The flight board of our quadcopter needs a carrier over the battery. Datum: the tops of five screw posts, z = 0, with x to the left and y to the rear of the craft's centre.

- Posts at (±39, -27), (±39, 29) and (-45, -3.25). Their screws, the board's and the clamp's are all 2 x 6 mm tapping screws.
- Battery below, its top at z = -1.5.
- Board: 64 x 64 mm, underside at z = 6.6, holes at x = ±28, y = -34 and 22.
- Slide switch at (-45, 16), 5 x 11 mm, top at z = 0, tags above.
- Two sockets at (-45, 3.5) and (-45, -10): 7 mm square bodies up to z = 0, then 5.4 mm barrels. Plugs push them upward.
- Two 2.4 mm battery leads at x = ±2.5, z = 16.6, running rearward. A bar with two screws 14 mm apart clamps them at y = 31; a tug must not reach the board.

Walls stand at x = ±50.9; the door latch starts at y = 37.5. 20,000 a year, inside the shell.

One piece can carry the board, hold switch and sockets down and anchor the leads. It is an ABS plate, 1.2 mm thick and 86 x 73 mm, with a tongue to x = -49.5 over the switch and sockets. Its underside is flat, 1.5 mm above the battery.

Four posts, 5.4 mm high, lift the board to its level. The barrels pass through 5.7 mm holes, so the plate bears on the square bodies. The fifth screw lies between the sockets and takes the plugs' push where it arises.

At the rear two tall posts carry the clamp bar. A saddle between them stands 0.2 mm into the leads' path, so the bar pinches them and a tug ends there. These posts are cored from below to keep their walls even.

Eight windows open the plate, and two low ribs stiffen it. Posts and ribs all stand on one side, so a plain two-part mould suffices.

The part in FreeCAD (millimetres):

```python
"""Board frame. Here z is the height over the floor: the brief's z = 0 lies at FRAME_Z. x and y are the brief's."""

import math
import FreeCAD as App
import Part
from FreeCAD import Vector

WALL = 1.2  # the plate
THIN = 1.2  # ribs and the walls of bosses
DRAFT = 1.0
PILOT_D = 1.6
CLEAR_D = 2.3
BOSS_D = 4.6
SHORT = 6
FRAME_Z = 124.4
FRAME_TOP, FRAME_SEAT = FRAME_Z + WALL, FRAME_Z + 2
BOARD_Y = -10
BOARD_Z = 131
BOARD_HOLES = (56, 56)
BOARD_MIDDLE = 4  # the board's middle lies this far behind BOARD_Y
LEAD_D, LEAD_Z, LEAD_PINCH, CLAMP_Y, CLAMP_PITCH = 2.4, 141, 0.2, 31, 14
CLAMP_Z = LEAD_Z + LEAD_D / 2
PORT_X = -45
JACK_Y = (3.5, -10)
JACK_BARREL_D = 5.4
FRAME_SCREWS = [*[(x, y) for x in (-39, 39) for y in (-27, 29)], (PORT_X, sum(JACK_Y) / 2)]  # the last takes the push of a jack plug
SWITCH_Y = 16


def slope(angle):
    return math.tan(math.radians(angle))


def peg(d, z0, z1, spots, draft=DRAFT):
    """Round bosses or cored holes: d across at z0, narrowing by the draft toward z1."""
    height = abs(z1 - z0)
    return [Part.makeCone(d / 2, d / 2 - height * slope(draft), height, Vector(x, y, z0), Vector(0, 0, z1 - z0))
            for x, y in spots]


def bore(d, z0, z1, spots):
    return [Part.makeCylinder(d / 2, z1 - z0, Vector(x, y, z0)) for x, y in spots]


def pilot(z0, z1, spots):
    """Deep cored holes for tapping screws, which enter at z0."""
    return peg(PILOT_D + 0.08, z0, z1, spots, 0.7)


def block(length, width, z0, z1, spots, draft=DRAFT):
    """Ribs, pads or pockets: length by width at z0, narrowing by the draft toward z1."""
    wires = []
    for z, less in ((z0, 0), (z1, 2 * abs(z1 - z0) * slope(draft))):
        x, y = (length - less) / 2, (width - less) / 2
        wires.append(Part.makePolygon([Vector(-x, -y, z), Vector(x, -y, z), Vector(x, y, z), Vector(-x, y, z), Vector(-x, -y, z)]))
    one = Part.makeLoft(wires, True, True)
    return [one.translated(Vector(x, y, 0)) for x, y in spots]


def rounded_plate(length, width, radius, x, y):
    """A piece as thick as the plate, with round corners and its middle at x, y."""
    box = Part.makeBox(length, width, WALL, Vector(x - length / 2, y - width / 2, FRAME_Z))
    return box.makeFillet(radius, [e for e in box.Edges if e.BoundBox.ZLength > WALL / 2])


def board_holes():
    return [(x * BOARD_HOLES[0] / 2, BOARD_MIDDLE + y * BOARD_HOLES[1] / 2) for x in (-1, 1) for y in (-1, 1)]


def board_screws():
    return [(x, BOARD_Y + y) for x, y in board_holes()]


def clamp_screws():
    return [(side * CLAMP_PITCH / 2, CLAMP_Y) for side in (-1, 1)]


jacks = [(PORT_X, y) for y in JACK_Y]

plate = rounded_plate(86, 73, 4, 0, -2.5).fuse(rounded_plate(12, 40, 2, PORT_X + 1.5, 4))
windows = [rounded_plate(15, 16, 2, x, y) for x in (-9.5, 9.5) for y in (-25, -5, 15)]
windows += [rounded_plate(14, 39, 2, x, -3) for x in (-30, 31)]
windows.append(Part.makeBox(2.6, 8, WALL, Vector(PORT_X - 1.3, SWITCH_Y - 4, FRAME_Z)))
plate = plate.removeSplitter().cut(windows)

solids, holes = [], []
solids += block(THIN, 50, FRAME_TOP, FRAME_TOP + 1.8, [(x, -11) for x in (-20.5, 20.5)])
solids += peg(BOSS_D + 0.2, FRAME_TOP, BOARD_Z, board_screws())
holes += pilot(BOARD_Z, FRAME_Z, board_screws())
solids += peg(BOSS_D + 0.8, FRAME_TOP, CLAMP_Z, clamp_screws())  # the lead clamp's posts, and its saddle between them
solids += block(CLAMP_PITCH, THIN + 0.3, FRAME_TOP, LEAD_Z - LEAD_D / 2 + LEAD_PINCH, [(0, CLAMP_Y)], 0.6)
holes += pilot(CLAMP_Z, CLAMP_Z - SHORT, clamp_screws())
holes += peg(2.9, FRAME_Z, CLAMP_Z - SHORT - THIN, clamp_screws())
solids += peg(BOSS_D + 1, FRAME_TOP, FRAME_SEAT, FRAME_SCREWS)
holes += bore(CLEAR_D, FRAME_Z, FRAME_SEAT, FRAME_SCREWS)
holes += bore(JACK_BARREL_D + 0.3, FRAME_Z, FRAME_TOP, jacks)

frame = plate.multiFuse(solids).removeSplitter().cut(holes)

result = frame
Part.show(result)
```
